In a load-break switch, a sliding hollow stem links an air piston to a sprung arcing contact. It carries both the arcing current, 600 A for some milliseconds, and the air blast. Measure along its axis from the insulator's face, positive toward the contact. A fixed copper plate from 0 to 8 mm guides it in a 16 mm bore, with a sliding contact band made for a 5/8 in rod. The piston spans -105 to -89 and is tapped M14 x 1. The nozzle seats at +10 and is tapped M15 x 1 up to +23. The contact has a 10.9 mm shank with a 9.3 mm bore, and is soldered in with its foot at +13. The stem travels 35 mm outward and is pulled with up to 220 N. Production is 1800 a year.

It must conduct, slide and let air through. I take drawn tube in CuCr1Zr, which conducts well yet is hard enough to slide, and silver it for the contact band. The outside stays at the drawn 15.875 mm, so only the ends are turned.

The 9.8 mm bore is slightly wider than the contact's, so the stem doesn't throttle the air. The plain length runs from -89 to +10 and covers the guide through the full 35 mm of travel.

Each thread has a relief at its shoulder, so piston and nozzle seat hard. The thinnest neck, 12.6 mm outside at the piston, keeps 49 mm², and 220 N loads it to 4.5 MPa. The 11 mm socket for the contact starts 1 mm beyond the nozzle thread's relief, so the two cuts don't thin the same ring of wall.

CAD program (OpenSCAD, mm):

```openscad
// Tulip tube. Carries the arcing current and the puff of air; z points to the contact from the insulator's face.

$fn = 96;

PUFFER_DEPTH = 105;
PISTON_L = 16;

TUBE_D = 15.875;
TUBE_BORE = 9.8;
NOZZLE_FOOT = 10;
TULIP_FOOT = 13;
TUBE_END = 21;
TULIP_SOCKET = 11;

// Threads: diameter, shoulder, tip, pitch
NOZZLE_THREAD = [15, NOZZLE_FOOT, TUBE_END, 1];
PISTON_THREAD = [14, PISTON_L - PUFFER_DEPTH, 1 - PUFFER_DEPTH, 1];

r = TUBE_D / 2;
bore = TUBE_BORE / 2;
socket = TULIP_SOCKET / 2;

function reverse(list) = [for (i = [len(list) - 1 : -1 : 0]) list[i]];

// Corners of a male thread: a relief of two pitches at the shoulder, and a chamfer at the tip.
function threaded_end(thread) =
    let (
        d = thread[0],
        shoulder = thread[1],
        tip = thread[2],
        pitch = thread[3],
        way = tip > shoulder ? 1 : -1,
        deep = 0.7 * pitch,
        relief = shoulder + way * 2 * pitch
    )
    [
        [d / 2 - deep, shoulder],
        [d / 2 - deep, relief],
        [d / 2, relief],
        [d / 2, tip - way * deep],
        [d / 2 - deep, tip]
    ];

// Revolves (radius, z) corners about z.
module lathe(profile) {
    rotate_extrude()
        polygon(profile);
}

lathe(concat(
    [[bore, PISTON_THREAD[2]]],
    reverse(threaded_end(PISTON_THREAD)),
    [[r, PISTON_THREAD[1]], [r, NOZZLE_FOOT]],
    threaded_end(NOZZLE_THREAD),
    [[socket, TUBE_END], [socket, TULIP_FOOT], [bore, TULIP_FOOT]]
));
```
